This part carries everything that turns in a robot servo motor: 7.5 N·m peak, 4,500 rpm. Distances run back from the mounting face. A resolver rotor (12 mm bore) lies at 186–161 mm, behind it an M10 × 1 nut; a 15 mm bearing at 150.3–139.3; a 38 mm rotor sleeve with a 4 mm disc at each end (20 mm bores) centred at 100.5; a 22 mm brake hub at 70.5–53.5; and a 20 mm bearing at 21–7. One circlip holds the hub from behind, and another holds the 20 mm bearing from in front, over a 0.5 mm shim. Resolver, sleeve and hub are keyed in one plane. A 20 mm oil seal runs from 4.5 behind the face to 2.5 in front. Output teeth, 12 of module 1.25 with 20° helix and shift 0.35, fill the last 20 mm before the end, 36 mm in front. They bring 1,010 N radially and 342 N axially. The brake, with a 28 mm bore, slides on over the teeth. Yearly number: 2,000.

The teeth have a root diameter of only 13.7 mm, too little for a separate keyed pinion, so they are hobbed on the shaft. 16MnCr5 gives hard flanks and a hard seal track over a tough core. The shaft is turned on centres, and its seats are ground.

The diameters rise from the rear, through 12, 15 and 20 to 22 mm, so each piece slides over the smaller seats to its own shoulder. A 26 mm collar stops the hub and the front bearing, and passes through the brake's bore.

Toward the teeth, the seal track is 19.9 mm and the tips are 19 mm, so the 20 mm bearing slides over both. A 13.5 mm neck lets the hob run out. The radial load bends it with 1,010 N × 21 mm / 241 mm³ = 88 MPa, and the thrust adds at most 14 MPa, before the notch effect of its 1.2 mm radius. A circlip groove beside the front bearing holds it against the thrust.

CAD program (CadQuery, mm):

```python
"""Shaft. z = 0 at its rear end, and z runs toward the teeth; the mounting face lies at z = 192.5."""

import math
import cadquery as cq

LEAD_IN = 0.5  # chamfer on bores, spigots and shaft shoulders
PRESS = 0.03  # interference of pressed seats
COVER_T = 2
GASKET_GAP = 2
BOX_DEPTH = 30
HOUSING_L = 87
REAR_NECK_L = 15
BOX_SPIGOT_L = 5
WAVE_SEAT = -8
REAR_END = -REAR_NECK_L - BOX_SPIGOT_L
RESOLVER_L = 25
RESOLVER_RECESS = 3
RESOLVER_BORE = 12
NUT_THREAD = 10
NUT_T = 5
FRONT_L = 57
BRAKE_SEAT = 33
FRONT_BEARING_Z = 36
FRONT_BEARING, REAR_BEARING = (20, 47, 14, 28.6), (15, 35, 11, 21.4)  # 6204 and 6202, sealed, clearance C3
JOURNAL_FIT = 0.01
TRACK_D, TRACK_LEAD_D, TRACK_LEAD_L = FRONT_BEARING[0] - 0.1, 17.5, 3  # DIN 3760: within h11, with its lead-in; bearing and circlip pass clear of the seal's track
WAVE_HIGH = 1.7
CLIP_T, CLIP_SLOT, FRONT_CLIP_GROOVE, HUB_CLIP_GROOVE = 1.2, 1.3, 19, 21  # DIN 471
SHAFT_SHIM_T = 0.5
KEY_B = 6
KEY_IN_SHAFT = 3.5
KEYWAY_R = 0.5
ROTOR_KEY_L = 28
HUB_KEY_L = 14
RESOLVER_KEY_B = 4
RESOLVER_KEY_IN_SHAFT = 2.5
RESOLVER_KEY_L = 12
ROTOR_L = 38
ROTOR_SEAT_D = 20
BALANCE_T = 4
BRAKE_L = 23
AIR_GAP = 0.2
ARMATURE_T = 5.8
HUB_BORE = 22
HUB_L = 17
HUB_BACK = 0.5
THREAD_L, THREAD_RELIEF_D, THREAD_RELIEF_W, RELIEF_W, RELIEF_DEEP = 7, 8.5, 2, 1.3, 0.25
REAR_SHOULDER_D, COLLAR_D, PINION_NECK_D, PINION_NECK_L, PINION_NECK_R, PINION_L, SHAFT_OUT = 19, 26, 13.5, 11, 1.2, 20, 36
MODULE, TEETH, HELIX, SHIFT, PRESSURE_ANGLE, BACKLASH = 1.25, 12, 20, 0.35, 20, 0.1
CENTRE_D = 4  # centre holes, 60 degrees
PITCH_D = MODULE * TEETH / math.cos(math.radians(HELIX))
PINION_D = 19  # the tips are shortened to a land of 0.7, so that they keep a tough core under the case
PINION_ROOT_D = PITCH_D - 2 * MODULE * (1.25 - SHIFT)
BOX_AT = COVER_T + GASKET_GAP
GLAND_AT = BOX_AT + BOX_DEPTH
HOUSING_AT = GLAND_AT + REAR_NECK_L
FRONT_AT = HOUSING_AT + HOUSING_L
MIDDLE = HOUSING_AT + HOUSING_L / 2
RESOLVER_AT = HOUSING_AT + REAR_END + RESOLVER_RECESS - RESOLVER_L
REAR_BEARING_AT = HOUSING_AT + WAVE_SEAT + WAVE_HIGH
FRONT_BEARING_AT = FRONT_AT + FRONT_BEARING_Z
BRAKE_AT = FRONT_AT + BRAKE_SEAT - BRAKE_L
HUB_AT = BRAKE_AT - AIR_GAP - ARMATURE_T - HUB_BACK - HUB_L
SHAFT_AT = RESOLVER_AT - NUT_T - 1.5
RESOLVER_STEP = RESOLVER_AT + RESOLVER_L - SHAFT_AT
REAR_STEP = REAR_BEARING_AT + REAR_BEARING[2] - SHAFT_AT
ROTOR_MIDDLE = MIDDLE - SHAFT_AT
ROTOR_STEP = ROTOR_MIDDLE + ROTOR_L / 2 + BALANCE_T
ROTOR_SEAT_FROM = ROTOR_MIDDLE - ROTOR_L / 2 - BALANCE_T - 2
HUB_FROM = HUB_AT - SHAFT_AT
HUB_STEP = HUB_FROM + HUB_L
FRONT_STEP = FRONT_BEARING_AT - SHAFT_AT
FRONT_CLIP_FROM = FRONT_STEP + FRONT_BEARING[2] + SHAFT_SHIM_T + CLIP_T - CLIP_SLOT  # the circlip bears on the far wall of its groove
SHAFT_L = FRONT_AT + FRONT_L + SHAFT_OUT - SHAFT_AT
JOURNAL_END = SHAFT_L - PINION_L - PINION_NECK_L
SEATS = [
    (RESOLVER_BORE - 0.02, THREAD_L + THREAD_RELIEF_W, RESOLVER_STEP - RELIEF_W),
    (REAR_BEARING[0] + JOURNAL_FIT, RESOLVER_STEP, REAR_STEP - RELIEF_W),
    (ROTOR_SEAT_D + PRESS, ROTOR_SEAT_FROM, ROTOR_STEP - RELIEF_W),
    (HUB_BORE - 0.02, ROTOR_STEP, HUB_STEP - RELIEF_W),
    (FRONT_BEARING[0] + JOURNAL_FIT, FRONT_STEP + RELIEF_W, FRONT_CLIP_FROM),
    (TRACK_D, FRONT_CLIP_FROM + CLIP_SLOT, JOURNAL_END),
]
GROOVES = [
    (THREAD_RELIEF_D, THREAD_L, THREAD_RELIEF_W),
    *[(round(d, 1) - 2 * RELIEF_DEEP, end, RELIEF_W) for d, _, end in SEATS[:4]],
    (HUB_CLIP_GROOVE, HUB_FROM - CLIP_SLOT, CLIP_SLOT),
    (FRONT_BEARING[0] - 2 * RELIEF_DEEP, FRONT_STEP, RELIEF_W),
    (FRONT_CLIP_GROOVE, FRONT_CLIP_FROM, CLIP_SLOT),
]
KEYWAYS = [
    (ROTOR_SEAT_D / 2 - KEY_IN_SHAFT, ROTOR_MIDDLE, ROTOR_KEY_L, KEY_B),
    (HUB_BORE / 2 - KEY_IN_SHAFT, HUB_FROM + HUB_L / 2, HUB_KEY_L, KEY_B),
    (RESOLVER_BORE / 2 - RESOLVER_KEY_IN_SHAFT, RESOLVER_STEP - RESOLVER_L / 2, RESOLVER_KEY_L, RESOLVER_KEY_B),
]


def polar(radius, angle):
    return radius * math.cos(math.radians(angle)), radius * math.sin(math.radians(angle))


def section(points):
    """Half a section through the axis, from (radius, z) points."""
    return cq.Workplane("XZ").polyline(points).close()


def pinion_section():
    """The involute teeth, square to the axis; a gap lies on +x."""
    pressure = math.atan(math.tan(math.radians(PRESSURE_ANGLE)) / math.cos(math.radians(HELIX)))
    base, root, tip = PITCH_D / 2 * math.cos(pressure), PINION_ROOT_D / 2, PINION_D / 2
    half = (math.pi / 2 + 2 * SHIFT * math.tan(math.radians(PRESSURE_ANGLE))) / TEETH - BACKLASH / PITCH_D + math.tan(pressure) - pressure

    def flank(radius):
        roll = math.acos(min(base / radius, 1))
        return math.degrees(half - math.tan(roll) + roll)

    radii = [base + (tip - base) * f for f in (0, 0.2, 0.45, 0.7, 1)]
    side = [(root, flank(base) + 3), (root + 0.2, flank(base) + 0.8), *[(r, flank(r)) for r in radii]]
    teeth = cq.Workplane("XY", origin=(0, 0, SHAFT_L - PINION_L))
    for k in range(TEETH):
        middle = (k + 0.5) * 360 / TEETH
        teeth = (
            teeth.spline([polar(r, middle - a) for r, a in side])
            .threePointArc(polar(tip, middle), polar(tip, middle + side[-1][1]))
            .spline([polar(r, middle + a) for r, a in side[::-1]])
            .threePointArc(polar(root, middle + 180 / TEETH), polar(root, middle + 360 / TEETH - side[0][1]))
        )
    return teeth.close()


def shaft_outline(stock=0):
    """The turned outline from the rear end to the pinion's end, as (radius, z), with grinding stock on the seats, and half as much on the hardened track."""
    resolver, rear, rotor, hub, front = [d / 2 + stock for d, _, _ in SEATS[:-1]]
    track = (TRACK_D + stock) / 2
    c, thread, shoulder, collar, neck, tip, teeth = LEAD_IN, NUT_THREAD / 2, REAR_SHOULDER_D / 2, COLLAR_D / 2, PINION_NECK_D / 2, PINION_D / 2, SHAFT_L - PINION_L

    def step(low, high, z, edge):
        return [(low, z), (high - edge, z), (high, z + edge)]

    return [(thread - 0.8, 0), (thread, 0.8), *step(thread, resolver, THREAD_L + THREAD_RELIEF_W, c + stock), *step(resolver, rear, RESOLVER_STEP, c + stock), *step(rear, shoulder, REAR_STEP, c),
            (shoulder, ROTOR_SEAT_FROM), (rotor, ROTOR_SEAT_FROM + 1.5 + 3 * stock), *step(rotor, hub, ROTOR_STEP, 0.3 + stock), *step(hub, collar, HUB_STEP, 0.3),
            (collar, FRONT_STEP - 0.3), (collar - 0.3, FRONT_STEP), (front, FRONT_STEP), (front, FRONT_CLIP_FROM), (track, FRONT_CLIP_FROM + CLIP_SLOT),
            (track, JOURNAL_END - TRACK_LEAD_L - 1.3 * stock), (TRACK_LEAD_D / 2, JOURNAL_END), (neck, JOURNAL_END), (neck, teeth), (tip, teeth), (tip, SHAFT_L - c), (tip - c, SHAFT_L)]


def key_seat(floor, middle, length, width):
    return (
        cq.Workplane("YZ", origin=(floor, 0, middle))
        .slot2D(length, width - PRESS, 90)
        .extrude(width)
        .faces("<X")
        .edges()
        .fillet(KEYWAY_R)
    )


centre = CENTRE_D / 2 * math.sqrt(3)
twist = math.degrees(PINION_L * math.tan(math.radians(HELIX)) / (PITCH_D / 2))
outline = [(0, centre), (CENTRE_D / 2, 0), *shaft_outline()[:-3], (0, SHAFT_L - PINION_L)]
neck = PINION_NECK_D / 2 + 0.1
shaft = (
    section(outline)
    .revolve()
    .edges(cq.selectors.BoxSelector((-neck, -neck, JOURNAL_END - 0.1), (neck, neck, JOURNAL_END + 0.1), boundingbox=True))
    .fillet(PINION_NECK_R)
)
shaft = shaft.union(pinion_section().twistExtrude(PINION_L, twist))
tip = PINION_D / 2
shaft = shaft.cut(section([(tip + 1, SHAFT_L - LEAD_IN - 1), (tip + 1, SHAFT_L + 1), (tip - LEAD_IN - 1, SHAFT_L + 1)]).revolve())
shaft = shaft.cut(section([(0, SHAFT_L - centre), (CENTRE_D / 2, SHAFT_L), (0, SHAFT_L)]).revolve())
for d, start, width in GROOVES:
    shaft = shaft.cut(section([(d / 2, start), (COLLAR_D, start), (COLLAR_D, start + width), (d / 2, start + width)]).revolve())
for floor, middle, length, width in KEYWAYS:
    shaft = shaft.cut(key_seat(floor, middle, length, width))

result = shaft
```
